- Covers the rim of a flat keyboard in its tray and keeps it from falling out when the tray hangs upright.
- Datum: middle of the tray's recess across, and its lower edge.
- Recess: 285 x 130, 1 deep, corners 3.5. Its floor is level with the keyboard's case, which is 262 wide and lies from 10.5 to 119.5 up. Round the case the recess leaves a ledge about 11 wide. At the upper left, from 96 to 120 up, a bay for the keyboard's lead takes 10 of that width.
- Main keys: a field 247.5 wide, from 17 to 99.5 up, with 1.6 between keys.
- Function keys: 15, each 11 x 8, at 16.5 pitch, centred 108.5 up.
- Load: the 280 g keyboard, and wiping.
- 80 a year.

The recess is 1 deep, so a 1 mm sheet ends almost flush: its coat and the glue lift it by about 0.2. Its edges are broken 0.3 before it is coated, so a cloth does not catch. I laser-cut it from 5052 aluminium and powder-coat it. It needs no bend and no tool.

Outside it is 284.6 x 129.6, which leaves 0.2 a side for the coat and for scatter. It is glued to the ledge, so there are no screw heads among the keys.

The main keys have only 1.6 between them. Bars there would be thinner than the sheet once the keys had room to move, so the whole field is one window, 247.5 x 82.5. The function keys stand 5.5 apart. Each has its own opening of 12 x 9, with 0.5 of room round the key and bars of 4.5 between.

The big window is 14.5 narrower than the keyboard's case. The mask thus laps the case by about 7 at each side and 6.5 below, and that lap holds the keyboard in.

The part in build123d (millimetres):

```python
"""Keyboard mask. z is up and the keys look toward -y; the origin lies 165.5 above the recess's lower edge and 18 behind the mask's face."""

from build123d import *

X = Vector(1, 0, 0)
Y = Vector(0, 1, 0)
CUT = Mode.SUBTRACT


def grid(xs, ys, zs):
    """Every point with one of xs, one of ys and one of zs; a single number stands for itself."""
    xs, ys, zs = (v if isinstance(v, (tuple, list)) else [v] for v in (xs, ys, zs))
    return [(x, y, z) for x in xs for y in ys for z in zs]


def about(half, middle=0):
    return middle - half, middle + half


def row(first, step, count):
    return [first + step * k for k in range(count)]


def grown(span, by):
    return span[0] - by, span[1] + by


def mid(span):
    return (span[0] + span[1]) / 2


TRAY_X = about(145)
TRAY_Z = (-168, -33)
TRAY_Y = (-18, -4)
KEY_PITCH, KEY_COLUMNS, KEY_TOP_Z, FUNCTION_ROW_Z, MASK_T = 16.5, 15, -66, -57, 1
KEY_ROWS = [[0.25, *[1] * 12, 1.75, 1], [0, 0.75, *[1] * 12, 1.25, 1], [0, *[1] * 12, 2, 1], [0, 1.5, *[1] * 10, 1.5, 1, 1], [0, *[1] * 4, 5, *[1] * 6]]  # indent, then widths


def outline(plane, corners):
    """A sketch through corners (u, v) or (u, v, radius)."""
    with BuildSketch(plane) as sketch:
        Polygon(*[c[:2] for c in corners], align=None)
        for u, v, radius in (c for c in corners if len(c) > 2):
            fillet(sketch.vertices().sort_by_distance((u, v, 0))[0], radius)
    return sketch.sketch


def slab(axis, corners, span, mode=Mode.ADD):
    """An outline extruded over span; corners are (y, z) along X, (x, z) along Y and (x, y) along Z."""
    plane = Plane.YZ.offset(span[0]) if axis == X else Plane.XZ.offset(-span[0]) if axis == Y else Plane.XY.offset(span[0])
    extrude(outline(plane, corners), span[1] - span[0], dir=axis, mode=mode)


def oblong(us, vs, radius):
    return [(us[0], vs[0], radius), (us[1], vs[0], radius), (us[1], vs[1], radius), (us[0], vs[1], radius)]


def blocks(size, middles, mode=Mode.ADD):
    with Locations(*middles):
        Box(*size, mode=mode)


def block(xs, ys, zs, mode=Mode.ADD):
    blocks([abs(s[1] - s[0]) for s in (xs, ys, zs)], [(mid(xs), mid(ys), mid(zs))], mode)


def key_field():
    half = KEY_COLUMNS * KEY_PITCH / 2
    return about(half), (KEY_TOP_Z - len(KEY_ROWS) * KEY_PITCH, KEY_TOP_Z)


def function_keys(y):
    return grid(row(key_field()[0][0] + KEY_PITCH / 2, KEY_PITCH, KEY_COLUMNS), y, FUNCTION_ROW_Z)


with BuildPart() as p:
    slab(Y, oblong(grown(TRAY_X, -2.7), grown(TRAY_Z, -2.7), 3.5), (TRAY_Y[0], TRAY_Y[0] + MASK_T))
    block(key_field()[0], TRAY_Y, key_field()[1], CUT)
    blocks((12, 4, 9), function_keys(TRAY_Y[0]), CUT)

result = p.part
```
